Two battery packs, 96 N together, are strapped on top of a cargo drone's flat upper plate. Something must stop them sliding and keep them off the screw heads.

Positions are from the plate's centre, x forward, and everything is symmetrical about the x axis.

- Strap slots to keep open: 32 x 4 at (0, 0); 30 x 4 at (±40, 0); 48 x 7 at (0, ±31); 38 x 4 at (±113, ±32), all lengthwise; and 10 x 4 at (±72, ±11), turned 35°.
- Screw heads, 5.7 mm across and 1.65 mm high, at (±89.1, ±67.6), (±103.1, ±43.4), (±14, ±111), (±116, ±83.1) and (±130, ±58.9), with more further out.
- A 5 mm hole at (128, 0) stays open.
- Flush screws elsewhere may be covered.
- Outdoor use, with dust and sun.
- It stays on the plate for good. 300 a year.

Grip and a little cushioning call for rubber, and EPDM stands sun and weather. The part has one thickness, so a steel-rule die cuts it from self-adhesive sheet in one stroke, windows included.

The thickness comes from the screw heads. They stand 1.65 mm high, and 2 mm of rubber holds the packs 0.35 mm above them before it is squeezed. Four heads at the front fall inside the outline and get 9 mm holes, which leave 1.65 mm all round. The outline steps inward to miss all the others. It measures 272 x 208 mm.

Slots under the pad are cut 2 mm longer and wider than those in the plate, so a strap does not rub on the rubber's edge if the pad is laid 1 mm off. The two rear slots at x = -113 lie outside the outline, which narrows to 52 mm there. Further rectangular windows leave a net of strips.

The part in build123d (millimetres):

```python
"""Battery pad."""

import math
from build123d import *

ARM_ANGLES = [30 + 60 * k for k in range(6)]
PAD_T = 2
CLAMP_SPAN = 28
SHORT_AT = 111
STRAP_SLOTS = [(0, 0, 32, 4, 0), (40, 0, 30, 4, 0), (-40, 0, 30, 4, 0), (0, 31, 48, 7, 0), (113, 32, 38, 4, 0), (-113, 32, 38, 4, 0), (72, 11, 10, 4, 35), (-72, 11, 10, 4, -35)]
NOSE_HOLES = [(128, 0), (141, 0)]
PAD_OUTLINE = [(136, 40), (102, 78), (42, 84), (28, 104), (-26, 104), (-42, 84), (-80, 82), (-83, 58), (-91, 26), (-136, 26)]
PAD_WINDOWS = [(3, 47, 46, 13, 0), (4, 73, 48, 13, 0), (1, 96, 44, 7, 0), (-47, 43, 44, 10, 12), (-46, 68, 42, 10, 3), (80, 42, 40, 9, 90), (45, 47, 56, 8, 87), (108, 17, 38, 11, 0), (-109, 16, 40, 11, 0)]
PAD_RELIEF, PAD_MARGIN = 9, 2


def polar(angle, along, across=0):
    """The point that lies along a ray at that angle, and across it to the left."""
    c, s = math.cos(math.radians(angle)), math.sin(math.radians(angle))
    return along * c - across * s, along * s + across * c


def both_sides(half):
    """A whole outline from its left half."""
    return half + [(x, -y) for x, y in reversed(half)]


def root_holes(radii):
    return [polar(a, r, side * CLAMP_SPAN / 2) for a in ARM_ANGLES for r in radii for side in (1, -1)]


def rounded(points, radius):
    with BuildSketch() as sketch:
        Polygon(*points, align=None)
        fillet(sketch.vertices(), radius)
    face = sketch.face()
    return face if face.normal_at().Z > 0 else -face


def slots(rows, grow=0, radius=None):
    """Slots on both sides of the centre line."""
    with BuildSketch() as sketch:
        for x, y, length, width, angle in rows:
            for side in (1, -1) if y else (1,):
                with Locations((x, side * y)):
                    if radius:
                        RectangleRounded(length, width, radius, rotation=side * angle)
                    else:
                        SlotOverall(length + grow, width + grow, rotation=side * angle)
    return sketch.sketch


under = [slot for slot in STRAP_SLOTS if slot[0] > -100]
heads = [p for p in root_holes([SHORT_AT]) if p[0] > CLAMP_SPAN]
with BuildPart() as pad:
    with BuildSketch():
        add(rounded(both_sides(PAD_OUTLINE), 5))
        add(slots(under, PAD_MARGIN), mode=Mode.SUBTRACT)
        add(slots(PAD_WINDOWS, radius=2), mode=Mode.SUBTRACT)
        with Locations(*heads, NOSE_HOLES[0]):
            Circle(PAD_RELIEF / 2, mode=Mode.SUBTRACT)
    extrude(amount=PAD_T)

result = pad.part
```
